Four of these hold the hinge brackets of a folding shovel to its blade, at the places nearest the hinge. Datum: the blade's upper face on the rivet's axis, z up.

- The blade is 2 mm thick, below z = 0. The bracket lies on it and is about 5.8 mm thick here; its top slopes by 4.5°.
- Both have 5.2 mm holes.
- On top, the foot of the hinge lug begins 5 mm from the axis. The next rivet is 12 mm away.
- The underside runs through soil and must not catch.
- Prying puts up to 4.2 kN of pull on a rivet, with some bending.
- It is fitted from below and closed from above. The joint stays tight for life, in the wet, and must look dark and dull.
- 400,000 a year.

With 4.2 kN on a 5 mm shank, the mean stress is 4,200 / 19.6 = 214 MPa before any bending. A soft rivet would have little margin left, so this one is cold headed from hard-drawn 23MnB4 wire. It is blackened and oiled.

The made head goes under the blade. It is a low dome, 8.75 mm across and 3 mm high, which spreads the pull on the thin sheet and lets soil slide past. The set head is smaller, 7 mm across and 2.4 mm high, and so stays 1.5 mm clear of the lug's foot. It is closed at 4.5° to the shank, so that it sits flat on the sloping bracket. The shank has 0.2 mm of play in the holes for easy entry.

The model, in CadQuery:

```python
"""Blade rivet."""

from math import asin, atan, cos, degrees, sin
import cadquery as cq

BLADE_T = 2
DISH_R = 200
RIVET_Y = (26.5, 57)
RIVET_D = (5, 4)  # the rivets beside the lug carry most
SET_HEAD_D, SET_HEAD_H = 7, 2.4
MADE_HEAD_D, MADE_HEAD_H = 1.75, 0.6  # times the shank, as DIN 660; on the blade's back
STRAP_END = 68.5
STRAP_T, STRAP_TAPER = 2.5, 4.5  # at its end, and the degrees by which it thickens toward the lug


def on_dish(x, y, up=0):
    """The place on the blade's hollow face at x, y, with its z along the normal."""
    turn = cq.Location((x, 0, DISH_R), (1, 0, 0), degrees(asin(y / DISH_R)))
    return turn * cq.Location((0, 0, up - DISH_R))


def on_strap(x, y, up=0):
    """The like on the right strap's upper face: the dish, lifted and tilted about the strap's end."""
    end = on_dish(0, STRAP_END, STRAP_T)
    tilt = cq.Location((0, 0, 0), (1, 0, 0), -STRAP_TAPER)
    return end * tilt * end.inverse * on_dish(x, y, STRAP_T + up) if not callable(end.inverse) else (
        end * tilt * end.inverse() * on_dish(x, y, STRAP_T + up)
    )


def dome(d, height):
    r = (d**2 / 4 + height**2) / (2 * height)
    half = atan(2 * height / d)
    return (
        cq.Workplane("XZ")
        .lineTo(d / 2, 0)
        .threePointArc((r * sin(half), height - r + r * cos(half)), (0, height))
        .close()
        .revolve(360, (0, 0, 0), (0, 1, 0))
    )


y = RIVET_Y[0]
d = RIVET_D[0]

# where the strap's upper face crosses the rivet's axis
strap = cq.Plane(on_dish(0, y).inverse * on_strap(0, y)) if not callable(on_dish(0, y).inverse) else (
    cq.Plane(on_dish(0, y).inverse() * on_strap(0, y))
)
seat = strap.origin.dot(strap.zDir) / strap.zDir.z

made_head = (
    dome(MADE_HEAD_D * d, MADE_HEAD_H * d)
    .rotate((0, 0, 0), (1, 0, 0), 180)
    .translate((0, 0, -BLADE_T))
)
set_head = (
    dome(SET_HEAD_D, SET_HEAD_H)
    .rotate((0, 0, 0), (1, 0, 0), -STRAP_TAPER)
    .translate((0, 0, seat))
)

result = (
    cq.Workplane("XY", origin=(0, 0, -BLADE_T))
    .circle(d / 2)
    .extrude(BLADE_T + seat + SET_HEAD_H / 4)
    .union(made_head)
    .union(set_head)
)
```
